Inside a robot joint, this piece clamps the output bearing's inner ring and passes the gear's torque, 107 N m at peak, to the output flange; the joint also tilts with 60 N m. The flange's end face is the datum. It has a 15.97 mm centring boss, eight M5 threads on a 24 mm circle from 0° and twelve M3 threads on a 42 mm circle from 15°. The bearing's ring, 50 mm inside and 55.1 mm outside, stands 0.03 mm proud of that face with its shim. Behind comes the gear's flexible cup: its 16 to 32 mm boss is clamped by the M5 screws on a diamond-coated friction shim of the same width, 0.15 mm thick, which grips at 0.4 at least in grease, and outside the boss its thin floor flexes about 1 mm away. All this turns in oil-wet grease inside a fixed 56 mm bore. 2,000 a year.

The piece is squeezed between gear and flange while its rim presses on the bearing, so it is a plain disc of C45 steel, 3 mm thick, turned and drilled.

Its 55 mm outside covers 2.5 mm of the bearing's ring and clears the fixed bore by 0.5 mm. The 16 mm bore centres it on the boss.

Torque enters and leaves the disc by friction. At the gear's boss the M5 screws press alone, and plain greased steel would slip at 86 N m; on the diamond shim, at 0.4, they hold 8 × 9 kN × 0.4 × 12 mm = 346 N m, so the disc is never fitted without it. On the flange, in grease, at 0.1, the M5 screws hold 8 × 9 kN × 0.1 × 12 mm = 86 N m and the M3 screws add 12 × 2 kN × 0.1 × 21 mm = 50 N m, together 136 against 107.

The M3 row lies well out, where it bears the tilting moment: 4 × 60 / (12 × 0.042) = 480 N on the worst screw. Those heads lie under the gear's flexing floor, so they are countersunk 0.2 mm below the face.

The part in CadQuery (millimetres):

```python
"""Clamp disc large. z = 0 is the joint's moving seam: the flange's end face, the datum, lies at z = 22.6, and the gear is on the +z side."""

import cadquery as cq

NECK_END = 14
CLAMP_DISC = 3
SHIM = 0.3
ROLLER_FRONT = NECK_END + SHIM
CLEARANCE = {3: 3.4, 5: 5.5}
SINK, SUNK = 2.24, 0.2  # head of an ISO 10642 screw in thread diameters, and how far it lies under the face

# Round sizes are diameters; the levels along the axis follow from the parts, front to back.
roller, seal = (50, 66, 8), (55, 62, 4)
boss = (16, 32, 3)
boss_screws, disc_screws = (8, 5, 16, 24), (12, 42)

roller_back = ROLLER_FRONT + roller[2]
floor = roller_back + SHIM

disc = (
    cq.Workplane("XY", origin=(0, 0, floor))
    .circle(seal[0] / 2)
    .circle(boss[0] / 2)
    .extrude(CLAMP_DISC)
    .edges("%CIRCLE")
    .chamfer(0.3)
)

count, m, _, circle = boss_screws
disc = (
    disc.faces(">Z")
    .workplane(origin=(0, 0, 0))
    .polarArray(circle / 2, 0, 360, count)
    .hole(CLEARANCE[m])
)

# The screws near the clamp disc's rim carry the joint's tilting moment.
count, circle = disc_screws
disc = (
    disc.faces(">Z")
    .workplane(origin=(0, 0, 0))
    .polarArray(circle / 2, 15, 360, count)
    .cskHole(CLEARANCE[3], round(SINK * 3 + 2 * SUNK, 2), 90)
)

result = disc
```
